- Carries one lifting rotor and its gear wheel in a toy drone. Four per drone, so 800,000 a year.
- Heights in mm above the arm's underside.
- Bushes: bore 1.55, at 2.3 to 4.3 and 13.1 to 15.1. A closed floor lies at 1.0.
- Gear wheel: plastic, bore 1.48, pressed on from above, occupying 5.1 to 13.08.
- Rotor hub: plastic, bore 1.38, pressed on from 16.4 up to 19.1, after the shaft is in its bushes.
- Both must turn with the shaft: 10 mN m stalled, up to 8,000 rpm.
- Thrust: 0.4 N upward, taken by the wheel. A push down on the rotor must end in the lower bush.
- Damp air, fingers, dust.

Everything here is round and small, and the volume is high, so I cut the shaft from 1.5 mm wire and head it. Stainless 304 stands damp air without plating, which would alter the fit in the bushes.

A collar 2.5 mm across and 0.6 mm thick sits 0.2 mm above the lower bush. It gives the wheel a stop when pressed, and carries a push on the rotor down into the bush. It takes only about 1.6 mm of wire length, so one blow can form it.

The top 2.7 mm is reduced to 1.4 mm. A knurl rolled there for the hub can still pass the 1.55 mm upper bush. A second knurl grips the wheel. At the stalled 10 mN m the tip sees about 19 MPa in shear. The shaft is 17 mm long, with both ends chamfered for pressing.

The part in FreeCAD (millimetres):

```python
"""Rotor shaft, drawn upright from its lower end at z = 0, which lies SHAFT_Z above the arm's underside; BUSH_Z, COLLAR_Z and HUB_Z count from that underside."""

import FreeCAD as App
import Part
from FreeCAD import Vector

GAP = 0.1
SHAFT_D, SHAFT_TIP, SHAFT_Z, SHAFT_L = 1.5, 1.4, 2.1, 17  # the hub's knurl is rolled on the thinner tip, so that it passes the upper bush
COLLAR_D, COLLAR_H = 2.5, 0.6  # the wheel is pressed down to it; a push on the rotor goes through it into the lower bush
END_FLOAT = (0.2, 0.02)  # under the collar and above the wheel, which is drawn where the thrust holds it
BUSH_L = 2
BUSH_Z = (2.3, 13.1)
COLLAR_Z = BUSH_Z[0] + BUSH_L + END_FLOAT[0]
HUB_Z = 16.4


def shaft_profile():
    r, tip, step, edge = SHAFT_D / 2, SHAFT_TIP / 2, HUB_Z - SHAFT_Z, 0.15
    low, high, rim = COLLAR_Z - SHAFT_Z, COLLAR_Z + COLLAR_H - SHAFT_Z, COLLAR_D / 2
    collar = [(r, low), (rim - GAP, low), (rim, low + GAP), (rim, high - GAP), (rim - GAP, high), (r, high)]
    return [(0, 0), (r - edge, 0), (r, edge), *collar, (r, step - edge), (tip, step), (tip, SHAFT_L - edge), (tip - edge, SHAFT_L), (0, SHAFT_L)]


# The knurls under the wheel and the hub are rolled but not drawn
points = [Vector(x, 0, z) for x, z in shaft_profile()]
profile = Part.Face(Part.makePolygon(points + points[:1]))
shaft = profile.revolve(Vector(0, 0, 0), Vector(0, 0, 1), 360)

result = shaft
Part.show(result)
```
